An air cylinder needs the tube in which its piston, sealed for a 40 mm bore, runs 100 mm at up to 0.5 m/s on oil-free air. Two caps close it, their shoulders 141 mm apart; each enters 6 mm with a 39.92 mm spigot, whose O-ring stands 40.6 mm across and is centred 3.2 mm from the shoulder. Four M6 screws on a 38 mm square reach 13.5 mm into each end and together hold about 1 kN, at 8 bar of supply and 11 bar while the piston brakes. The outside must stay within the caps' 53 mm square. We need 20,000 a year in strokes up to 300 mm, and a new stroke should change nothing but the length.

If only the length may change, everything else belongs in a constant section, so this is an extrusion in 6063-T6, sawn to 141 mm. A 45.5 mm round gives a 2.75 mm wall around the bore: 1.1 MPa × 20 / 2.75 = 8 MPa.

Four corner lobes, 10.5 mm square, carry 5 mm channels through the whole length. That is the core size for M6, so the ends are tapped 17 mm deep without drilling. Each thread holds about 250 N.

The bore is honed and hard anodised, because the piston runs on it without oil. Each mouth opens to 41.4 mm over 1.2 mm, wider than the 40.6 mm O-ring, so the ring is squeezed gradually and not cut. The cone ends before the ring's seat. Two lipped side ribs leave grooves beside the lobes that could take position switches if the piston carried a magnet.

The part in build123d (millimetres):

```python
"""Barrel."""

from math import radians, tan
from typing import NamedTuple
from build123d import *

CUT = Mode.SUBTRACT
PZ = (0, 0, 1)
NZ = (0, 0, -1)


class Thread(NamedTuple):
    d: float
    pitch: float
    core: float


class Holes(NamedTuple):
    """Like holes: their mouths, their way, and size and depth at full diameter."""
    name: str
    at: list
    way: tuple
    d: float
    depth: float
    thread: Thread = None
    tapped: float = 0
    point: float = 140

    @property
    def tip(self):
        return self.depth + self.d / 2 * tan(radians(90 - self.point / 2))


M6 = Thread(6, 1, 5)
FLARE = 2 * tan(radians(30))
BORE, STROKE, SQUARE = 40, 100, 38
LENGTH = 105 + STROKE
CAP_L = 32
CORNERS = [(x * SQUARE / 2, y * SQUARE / 2) for x, y in ((1, 1), (-1, 1), (-1, -1), (1, -1))]
BARREL_L = LENGTH - 2 * CAP_L
BARREL_D, LOBE, BORE_LEAD, RIB_LINES = 45.5, 10.5, 1.2, (52.4, 7)
BARREL_HOLES = [Holes("cap screws", [(x, y, z) for x, y in CORNERS], way, M6.core, 17, M6, 17, 180)
                for z, way in ((0, PZ), (BARREL_L, NZ))]


def axial(at, way):
    return Plane(origin=at, z_dir=way)


def spin(line, mode=Mode.ADD, on=Plane.XY, ring=False):
    """Revolves (diameter, z) points, closed to the axis unless they are a ring's section."""
    line = line if ring else [(0, line[0][1]), *line, (0, line[-1][1])]
    with BuildSketch(Plane(on.origin, on.x_dir, -on.y_dir)) as section:
        Polygon(*dict.fromkeys((d / 2, z) for d, z in line), align=None)
    revolve(section.sketch, Axis(on.origin, on.z_dir), mode=mode)


def disc(d, z0, z1, mode=Mode.ADD, on=Plane.XY, draft=0):
    """A round of diameter d at z0, which narrows by the draft toward z1."""
    spin([(d, z0), (d - 2 * abs(z1 - z0) * tan(radians(draft)), z1)], mode, on)


def drill(*each):
    for h in each:
        for at in h.at:
            spin([(h.d, 0), (h.d, h.depth), (0, h.tip)], CUT, axial(at, h.way))
            if h.thread:
                disc(h.thread.d, 0, h.tapped, CUT, axial(at, h.way))


def barrel_section():
    with BuildSketch() as section:
        Circle(BARREL_D / 2)
        with Locations(*CORNERS):
            RectangleRounded(LOBE, LOBE, 3.5)
        with PolarLocations(BARREL_D / 2, 4, 45):
            Rectangle(7, 10)
        for turn in (0, 180):  # side ribs, whose lips close the sensor grooves
            Polygon((20, -7), (23.6, -7), (23.6, -8.4), (25.2, -8.4), (26, -5), (26, 5), (25.2, 8.4), (23.6, 8.4), (23.6, 7), (20, 7),
                    align=None, rotation=turn)
        fillet([v for v in section.vertices() if abs(v.Y) < 9], 0.4)
        fillet([v for v in section.vertices() if abs(v.Y) > 9 and Vector(v).length < BARREL_D / 2 + 0.1], 1.5)
        with GridLocations(*RIB_LINES, 2, 2):  # two fine lines along each rib
            Circle(0.4, mode=CUT)
    return section.sketch


with BuildPart() as barrel:
    extrude(barrel_section(), BARREL_L)
    mouth = BORE + FLARE * BORE_LEAD
    spin([(mouth, 0), (BORE, BORE_LEAD), (BORE, BARREL_L - BORE_LEAD), (mouth, BARREL_L)], CUT)
    with Locations(*CORNERS):
        Hole(M6.core / 2)
    drill(*BARREL_HOLES)

result = barrel.part
```
